- Carries a quadcopter's computer above its autopilot board.
- Datum: centre of the autopilot's four screws, z = 0 on its top face.
- Below: M3 screws at (±15, ±15) pass down through this part and the autopilot. Their heads are 5.6 mm across and 2.4 mm high. The autopilot's components lie between the screws and need an opening. So does the computer's two-wire supply lead, which rises at (30, 4).
- Above: computer board 83 x 48 mm, centred at x = 4, with three holes for 2.9 mm thread-forming screws at (-34, 20.5), (42, 20.5) and (42, -20.5). An 8-pole plug is pushed down onto it by hand at (-33.5, -7).
- Under the computer: an audio jack 4.6 mm deep near its rear edge, and memory parts 2.2 mm deep above the left-hand M3 screws.
- Load: computer, heat sink, radio and plugs, 70 g; 3 N in a hard landing.
- Up to 35 °C outside air. Ten needed a year.

Two hole patterns have to be joined, one 30 mm square and one almost as large as the computer. A flat frame does that, 83.5 x 48.5 mm and 4 mm thick, with a cross-shaped window that leaves the autopilot's components open to the air.

The four posts are 5 mm high. Under the computer the worst stack is a 2.4 mm screw head below a 2.2 mm memory part, 4.6 mm in all, and the audio jack also needs 4.6 mm. Both clear by 0.4 mm. That is tight, so the screws must be fully down before the computer goes on.

On its three screwed posts alone, the computer's rear left corner hangs free, and the 8-pole plug is pushed on beside it. With 1.6 mm of FR4 on three posts, each newton on that plug lowers the memory over the rear left screw by about 0.12 mm. The gap is gone at 3 to 4 N, and a push of 10 N, usual for such a plug, presses the memory onto the steel head. So a fourth post stands at (-34, -20.5), 7.5 mm square and 5 mm high, without a pilot, for the board to rest on. It takes 10 x 27.5 / 41 = 6.7 N of that push. The deck's corner, an arm 13 mm wide, 4 mm thick and 19 mm long, gives about 0.12 mm under it, and the board bends by less than 0.1 mm between the two left-hand posts, so about 0.2 mm of the gap stays.

Posts of 7.5 mm square leave 2.5 mm of wall round the 2.4 mm pilots, so the thread-forming screws don't split them. The pilots run right through.

PETG, filament printed flat with the posts upward, needs no support and no tool. Strength isn't an issue at 3 N, nor at the plug's 10 N: with all of that on one left-hand post, 19 mm out from its M3 screw, the frame sees under 10 MPa, and printed PETG bears about 40.

The model, in CadQuery:

```python
"""Computer deck. A frame on the autopilot's four screws, with three posts for the computer's screws and a plain one under its free corner."""

import cadquery as cq

M3_CLEARANCE = 3.2
STACK_PITCH = 30
DECK_THICKNESS = 4
DECK_POST = 7.5
DECK_POST_HEIGHT = 5
COMPUTER_SIZE = (83, 48)
COMPUTER_X = 4
COMPUTER_HOLES = ((-38, 20.5), (38, 20.5), (38, -20.5))
COMPUTER_REST = (-38, -20.5)  # no hole here: the board only rests, against the push on its 8-pole plug
STACK_SPOTS = [(i * STACK_PITCH / 2, j * STACK_PITCH / 2) for i in (-1, 1) for j in (-1, 1)]

spots = [(COMPUTER_X + x, y) for x, y in COMPUTER_HOLES]

window = (
    cq.Workplane("XY")
    .center(COMPUTER_X, 0)
    .rect(COMPUTER_SIZE[0] - 9, STACK_PITCH - 8)
    .extrude(DECK_THICKNESS)
    .union(
        cq.Workplane("XY")
        .rect(STACK_PITCH - 8, COMPUTER_SIZE[1] - 9)
        .extrude(DECK_THICKNESS)
    )
    .edges("|Z")
    .fillet(2)
)

posts = (
    cq.Workplane("XY", origin=(0, 0, DECK_THICKNESS))
    .pushPoints([*spots, (COMPUTER_X + COMPUTER_REST[0], COMPUTER_REST[1])])
    .rect(DECK_POST, DECK_POST)
    .extrude(DECK_POST_HEIGHT)
    .edges("|Z")
    .fillet(2)
)

deck = (
    cq.Workplane("XY")
    .center(COMPUTER_X, 0)
    .rect(COMPUTER_SIZE[0] + 0.5, COMPUTER_SIZE[1] + 0.5)
    .extrude(DECK_THICKNESS)
    .edges("|Z")
    .fillet(2)
    .cut(window)
    .union(posts)
    .faces(">Z")
    .workplane(origin=(0, 0, 0))
    .pushPoints(spots)
    .hole(2.4)  # pilot for a 2.9 mm thread-forming screw
    .pushPoints(STACK_SPOTS)
    .hole(M3_CLEARANCE + 0.2)
)

result = deck
```
